Over the final filter of a vacuum tower sits a flat aluminium lid that comes off whenever the filter is changed. Its underside is a rectangular rim, 700 × 369 mm outside and 20 mm wide. It is drawn down by M6 screws onto a flat, painted steel frame, and we allow 2 mm between the two.

There are four screws along each long side, at 102 and 306 mm each side of the middle, and two on each short side, 92 and 262 mm from the front edge. All run down the middle of the rim.

Suction under the lid reaches 150 mbar, and any leak there robs the nozzle of air. The rim must seal again after many openings, with some oil mist about. Filter clamps stand 2 mm inside the rim. Five a year.

I cut one closed frame from NBR sponge sheet. In one piece it has no corner joints to leak. NBR stands the oil mist and springs back after each opening.

The sheet is 2.5 mm thick and closes to 2, a squeeze of a fifth. That takes up small waves in lid and frame, but in solid NBR it asks too much of the screws. At 60 Shore A it takes about 1 MPa even if the rubber slides freely: on the rim's 0.041 m² that is 41 kN, or 3.4 kN a screw, and the rubber would spread 2.5 mm to each side, into the filter clamps. Friction on so wide and thin a strip raises the force several times, beyond what an M6 should carry. I therefore take closed-cell NBR sponge, of a grade that closes by a fifth at about 0.1 MPa: on the 0.040 m² left by the screw holes that is 4.0 kN in all, or 335 N a screw. It must be free of PVC, which gives off hydrogen chloride under the laser. An M6 reaches 335 N at about 0.4 N m, so screws tightened as usual would crush the sponge flat, and it would not spring back. A steel ring 2 mm thick, 10 outside and 6.6 inside, therefore goes round each screw and stops the lid. Suction helps: it presses the lid down, at 150 mbar with about 15 kPa × 0.66 × 0.329 = 3.3 kN.

The outline is the rim's own, 700 × 369 with a 20 mm border. Wider inside, it would foul the filter clamps. The twelve screw holes are 10, to take the rings, which leaves 5 mm of sponge on each side of them. The rings are separate parts, laid in the holes before the lid goes on. The laser cuts the holes with the outline, so five a year need no die.

The part in CadQuery (millimetres):

```python
"""Lid gasket. Its front edge lies at y = 18, its middle at x = 0 and its underside at z = 0."""

import cadquery as cq

SIDES = (1, -1)
RING_D = 10  # a steel ring round each screw, 2 thick and 6.6 inside, stops the lid
GASKET_FREE = 2.5  # closed-cell NBR sponge, squeezed to 2 under the lid
LID_HALF = 350
LID_Y = (18, 387)
LID_BAR = 20
LID_FRONT_SCREWS = [(x, LID_Y[0] + LID_BAR / 2) for x in (-306, -102, 102, 306)]
LID_REAR_SCREWS = [(x, LID_Y[1] - LID_BAR / 2) for x in (-306, -102, 102, 306)]
LID_SIDE_SCREWS = [(s * (LID_HALF - LID_BAR / 2), y) for s in SIDES for y in (110, 280)]
LID_SCREWS = LID_FRONT_SCREWS + LID_REAR_SCREWS + LID_SIDE_SCREWS
t = GASKET_FREE

sheet = (
    cq.Workplane("XY")
    .center(0, sum(LID_Y) / 2)
    .rect(2 * LID_HALF, LID_Y[1] - LID_Y[0])
    .rect(2 * (LID_HALF - LID_BAR), LID_Y[1] - LID_Y[0] - 2 * LID_BAR)
    .extrude(t)
)
screw_holes = cq.Workplane("XY").pushPoints(LID_SCREWS).circle(RING_D / 2).extrude(t)

result = sheet.cut(screw_holes)
```
